Please design the front half of a closed, fanless electronics case that gives off 20 W to still air at 40 °C.

Datum: case centre; x along, y deep, z up.
- Caps of 139 x 90 close it at x = ±107.5, with M3 screws at y = -52.7, z = ±40.6.
- Two boards, 1.6 thick, slide in along x, centred on z = ±18.3, edges at y = -50.
- Two heat-carrying bars lie on the inner wall, y = -50.5. They are tapped M3 at x = -37 and 33.5, z = ±36. Their screws enter from outside, heads 5.5 x 3, and must stay below the outer face.
- The rear half meets this one at y = 0. It should use the same profile, turned half a turn about x. There the outer face holds sliding M4 nuts, 7 wide and 4 thick, at z = ±36.

Quantity: 400 a year, plus 400 rear halves.

The section is constant and serves 800 halves a year, so I extrude it in 6063-T6 and anodise it black. Nine fins, 16 mm high at 5 mm pitch, stand on a 3 mm web between two rails.

Each rail has a slot with a 4.8 mm opening, 2 mm lips and a 7.5 x 4.5 mm cavity for the nuts. The slot runs on to 12 mm deep, which leaves 7 mm of wall under the bar screws. On this half 6 mm counterbores let the 5.5 mm heads through the narrower slot to its floor, with 3.6 mm holes beyond.

A 3 mm bead on one edge and a socket on the other, with 0.3 mm radial play, let two like halves slide together. Guides 2.0 mm wide take the boards, and flared mouths lead them in. The cap screws use ports formed in the profile, tapped M3 for 10 mm at each end. Ports, slots and socket are all open, so the die needs no core.

The model, in CadQuery:

```python
"""Near housing."""

import cadquery as cq
from math import dist, radians, tan

LENGTH, HEIGHT = 220, 90
DEPTH = 139
CAP_T = 2.5
BODY_L = LENGTH - 2 * CAP_T
END_X, FACE_Y, MID_Z = BODY_L / 2, -DEPTH / 2, HEIGHT / 2
FIN_COUNT, FIN_PITCH, FIN_H, FIN_TIP, FIN_ROOT = 9, 5, 16, 1.5, 1.9
RAIL_W, CORNER_R, TIP_R, ROOT_R, EDGE_R = 18, 1.5, 0.7, 1.2, 0.4
WEB_T, FLANGE_T = 3, 2.5
ROOT_Y = FACE_Y + FIN_H
WALL_Y = ROOT_Y + WEB_T
SLOT_W, SLOT_DEPTH, SLOT_OFF = 4.8, 12, (HEIGHT - RAIL_W) / 2
LIP_T, CAVITY_W, CAVITY_H = 2, 7.5, 4.5  # T-slot for M4 slide nuts
SEAM, JOINT_H, BEAD_D, BEAD_NECK, BEAD_Y, JOINT_PLAY = 0.2, 7, 3, 1.5, 3.3, 0.3  # sliding joint
M3 = 3
M3_PITCH = 0.5
M3_WIDE = 3.6
COUNTERBORE_D = 6
TAP_DEPTH = 10
M3_CORE = M3 - M3_PITCH
PORT_Y, PORT_Z, PORT_OPEN = WALL_Y - 2.2, MID_Z - 4.4, 60  # screw ports, tapped M3
CAP_SCREWS = [(PORT_Y, k * PORT_Z) for k in (-1, 1)]
BOARD_T = 1.6
PILLAR_L = 35
GUIDE_OFF, GUIDE_GAP, GUIDE_T, GUIDE_H, FLARE = (PILLAR_L + BOARD_T) / 2, 2, 1.5, 2, 0.7  # board guides
MOUTHS = [((-BEAD_Y, JOINT_H / 2 - MID_Z), BEAD_D + 2 * JOINT_PLAY), *(((WALL_Y + GUIDE_GAP / 2, k * GUIDE_OFF), GUIDE_GAP) for k in (-1, 1))]
BAR_SCREW_X = (-37, 33.5)


def housing_section():
    """Half of the case: finned web, two slotted rails, and the two flanges, as (y, z)."""
    lip_y, cavity_y, floor_y = FACE_Y + LIP_T, FACE_Y + LIP_T + CAVITY_H, FACE_Y + SLOT_DEPTH
    slot_top, slot_low = SLOT_OFF + SLOT_W / 2, SLOT_OFF - SLOT_W / 2
    cavity_top, cavity_low = SLOT_OFF + CAVITY_W / 2, SLOT_OFF - CAVITY_W / 2
    rail = [
        (FACE_Y, MID_Z),
        (FACE_Y, slot_top),
        (lip_y, slot_top),
        (lip_y, cavity_top),
        (cavity_y, cavity_top),
        (cavity_y, slot_top),
        (floor_y, slot_top),
        (floor_y, slot_low),
        (cavity_y, slot_low),
        (cavity_y, cavity_low),
        (lip_y, cavity_low),
        (lip_y, slot_low),
        (FACE_Y, slot_low),
        (FACE_Y, MID_Z - RAIL_W),
        (ROOT_Y, MID_Z - RAIL_W),
    ]

    fins = []
    for i in range(FIN_COUNT):
        z = ((FIN_COUNT - 1) / 2 - i) * FIN_PITCH
        fins += [(ROOT_Y, z + FIN_ROOT / 2), (FACE_Y, z + FIN_TIP / 2), (FACE_Y, z - FIN_TIP / 2), (ROOT_Y, z - FIN_ROOT / 2)]

    guides = []
    for k in (-1, 1):
        for side in (-1, 1):
            z = k * GUIDE_OFF + side * (GUIDE_GAP + GUIDE_T) / 2
            low, high = z - GUIDE_T / 2, z + GUIDE_T / 2
            guides += [(WALL_Y, low), (WALL_Y + GUIDE_H, low), (WALL_Y + GUIDE_H, high), (WALL_Y, high)]

    socket_wall = [
        (-SEAM / 2, -MID_Z),
        (-SEAM / 2, JOINT_H - MID_Z),
        (-SEAM / 2 - JOINT_H, JOINT_H - MID_Z),
        (-SEAM / 2 - JOINT_H, FLANGE_T - MID_Z),
        (WALL_Y, FLANGE_T - MID_Z),
    ]
    bead_wall = [
        (WALL_Y, MID_Z - FLANGE_T),
        (-SEAM / 2 - FLANGE_T, MID_Z - FLANGE_T),
        (-SEAM / 2 - FLANGE_T, MID_Z - JOINT_H),
        (-SEAM / 2, MID_Z - JOINT_H),
        (-SEAM / 2, MID_Z),
    ]
    outline = rail + fins + [(y, -z) for y, z in reversed(rail)] + socket_wall + guides + bead_wall

    corners = {}
    for y, z in outline:
        on_face = CORNER_R if abs(z) > MID_Z - 0.01 else TIP_R
        radius = on_face if abs(y - FACE_Y) < 0.01 else ROOT_R if abs(y - ROOT_Y) < 0.01 else EDGE_R
        corners.setdefault(radius, []).append((y, z))

    section = cq.Sketch().polygon(outline + outline[:1])
    for radius, places in corners.items():
        section = (
            section.reset()
            .vertices()
            .filter(lambda v: any(dist(v.toTuple()[:2], p) < 0.001 for p in places))
            .fillet(radius)
        )
    return section.reset()


def along_x(y=0, z=0):
    """A workplane on the low end of the case, with its origin at (y, z)."""
    return cq.Workplane("YZ", origin=(-END_X, y, z))


def joint(k, play):
    """The bead (k = 1) or the room for it (k = -1), with its neck."""
    y, z = k * BEAD_Y, k * (MID_Z - JOINT_H / 2)
    neck = along_x(y / 2, z).rect(BEAD_Y + 2 * SEAM, BEAD_NECK + 2 * play).extrude(BODY_L)
    return along_x(y, z).circle(BEAD_D / 2 + play).extrude(BODY_L).union(neck)


def make_far_housing():
    housing = along_x().placeSketch(housing_section()).extrude(BODY_L)
    housing = housing.union(joint(1, 0)).cut(joint(-1, JOINT_PLAY))

    mouth = M3_CORE * tan(radians(PORT_OPEN / 2))
    for y, z in CAP_SCREWS:
        core = along_x(y, z).circle(M3_CORE / 2).extrude(BODY_L)
        opening = along_x(y, z).polyline([(0, 0), (M3_CORE, -mouth), (M3_CORE, mouth)]).close().extrude(BODY_L)
        housing = housing.cut(core.union(opening))

    end = cq.Workplane("YZ", origin=(END_X, 0, 0)).pushPoints(CAP_SCREWS).circle(M3 / 2).extrude(-TAP_DEPTH)
    for (y, z), d in MOUTHS:  # lead-ins for the bead and the boards
        r = d / 2 + FLARE
        cone = cq.Solid.makeCone(r, 0, r, cq.Vector(END_X, y, z), cq.Vector(-1, 0, 0))
        end = end.union(cq.Workplane(obj=cone))
    return housing.cut(end).cut(end.mirror("YZ"))


result = (
    make_far_housing()
    .copyWorkplane(cq.Workplane("XZ", origin=(0, FACE_Y, 0)))
    .pushPoints([(x, k * SLOT_OFF) for x in BAR_SCREW_X for k in (-1, 1)])
    .cboreHole(M3_WIDE, COUNTERBORE_D, SLOT_DEPTH, FIN_H + WEB_T)
)
```
